A small indoor robot hangs each driven wheel directly on its gearmotor. This part holds the gearmotor to the robot's base plate. Ten are needed a year.

Heights are from the plate's underside, distances from the gearbox's face.
- Gearbox: 32 diameter, axis 20 up, with a 20 diameter boss 2 high and four M3 threads on a 26 circle, at 45 degrees to the vertical.
- Base plate: 3 thick, its edge 8 inboard of the gearbox's face. M4 clearance holes 16 and 29 inboard, 24 to either side of the axis.
- The wheel's hub, 18 diameter, starts 5 outboard of the face and turns.
- Load: 28 N upward at the tyre, 19 outboard; 0.8 N m peak torque.
- The floor is 20 below the plate; keep 12 of that free, screw heads included.

The gearbox's underside is 4 mm above the plate's underside, so only 1 mm above its top. No foot fits there, so the foot goes under the plate and the upright rises past its edge.

That is an L, and stock 40 x 40 x 4 angle in 6061 already has the shape: saw 64 mm and cut the holes. The 4 mm wall leaves 1 mm to the turning hub. The M3 pan heads, 5.6 across and 2.4 high, reach past the hub's end but clear its side by 1.2 mm. The foot takes 4 mm of the ground clearance and a 2.2 mm button head a little more, leaving 13.8 mm.

The wheel's load bends the upright by 28 × 19 = 532 N mm. Across the bore 44 mm of metal remains, which gives about 4.5 MPa.

A 20.1 bore centres the gearbox on its boss, with a 0.5 lead-in on the gearbox's side. It is cut in one set-up with the four 3.4 screw holes, so they stay concentric. The foot's 4.5 holes match the plate.

CAD program (build123d, mm):

```python
"""Motor mount. z = 0 is the foot's underside, 4 below the plate's underside.
x = 0 is the upright's outer face, 4 outboard of the gearbox's face; x runs inboard."""

import math
from build123d import *

DOWN = (Align.CENTER, Align.CENTER, Align.MAX)
SIDES = (-1, 1)


def corners(x, y, about=(0, 0)):
    return [(about[0] + i * x, about[1] + j * y) for j in SIDES for i in SIDES]


def ring(d, count, start):
    return [(d / 2 * math.cos(a), d / 2 * math.sin(a)) for a in (math.radians(start + 360 * k / count) for k in range(count))]


M3_CLEAR = 3.4
M4_CLEAR = 4.5
LEAD_IN = 0.5
LOWER_Z = 20
TYRE_D = 80
AXLE_Z = TYRE_D / 2
BOSS_D = 20
GEAR_SCREWS = ring(26, 4, 45)
MOUNT_LEG, MOUNT_T, MOUNT_L = 40, 4, 64  # stock angle 40 x 40 x 4
MOUNT_Z = LOWER_Z - MOUNT_T  # above the floor; its foot lies under the base plate
MOUNT_AXLE = AXLE_Z - MOUNT_Z
MOUNT_BORE = BOSS_D + 0.1  # pilot for the gearbox's boss
MOUNT_BOLTS = corners(6.5, 24, (26.5, 0))

with BuildPart() as mount:
    with BuildSketch(Plane.XZ):
        Rectangle(MOUNT_LEG, MOUNT_T, align=Align.MIN)
        Rectangle(MOUNT_T, MOUNT_LEG, align=Align.MIN)
    extrude(amount=MOUNT_L / 2, both=True)
    with Locations(Plane.YZ.offset(MOUNT_T)), Locations((0, MOUNT_AXLE)):
        Hole(MOUNT_BORE / 2, MOUNT_T)
        Cone(MOUNT_BORE / 2, MOUNT_BORE / 2 + LEAD_IN, LEAD_IN, align=DOWN, mode=Mode.SUBTRACT)
        with Locations(*GEAR_SCREWS):
            Hole(M3_CLEAR / 2, MOUNT_T)
    with Locations(*MOUNT_BOLTS):
        Hole(M4_CLEAR / 2)

result = mount.part
```
